- Axle of a mower's small tail wheel, fitted from one side and removable for service.
- Fork: two 6.1 mm eyes. The outer faces of its legs are 43.3 mm apart, and the middles of the legs 40.4 mm.
- Wheel: two 626 bearings with 6 mm bores, centred 11.5 mm either side of the wheel's middle. They must slide on by hand.
- Load: 100 N at the wheel when it strikes an edge.
- Nothing limits its length just outside the fork.
- Constantly wet, with fertiliser about. 30,000 a year.

A headed pin with a spring clip needs no thread that could shake loose or seize. At 30,000 a year, cold heading forms it from wire with hardly any waste, and the clip's groove is rolled. Stainless steel 304 bears the damp.

The shank is ground to 5.98 mm, so it slides through both bearings with little play. With 50 N at each bearing, 8.7 mm from the middle of a leg, the moment is 435 N mm and the stress 21 MPa. The bearing bore, not strength, sets the diameter.

The head is 10 mm across and 2 mm high, too large for the eye. The groove begins 43.8 mm from it, which leaves about 0.5 mm of end play over the fork. It is 0.75 mm wide and 5 mm across at its floor, for a standard E-clip, and lies outside the leg, where nothing bends it. A 0.5 mm chamfer leads the tip in.

CAD program (CadQuery, mm):

```python
"""Caster axle."""

import cadquery as cq

CASTER_AXLE_D = 5.98
AXLE_SEAT = 21.9
AXLE_L = 48


def turned(profile):
    """A body of revolution about z from its profile (radius, z)."""
    return cq.Workplane("XZ").polyline(profile).close().revolve(360, (0, 0, 0), (0, 1, 0))


AXLE_PROFILE = ((0, -AXLE_L), (CASTER_AXLE_D / 2 - 0.5, -AXLE_L), (CASTER_AXLE_D / 2, 0.5 - AXLE_L), (CASTER_AXLE_D / 2, 0), (5, 0), (5, 1.5), (4.5, 2), (0, 2))
AXLE_GROOVE = (5, -2 * AXLE_SEAT - 0.75, -2 * AXLE_SEAT)

d, start, end = AXLE_GROOVE
pin = turned(AXLE_PROFILE).cut(turned([(d / 2, start), (d, start), (d, end), (d / 2, end)]))

result = pin
```
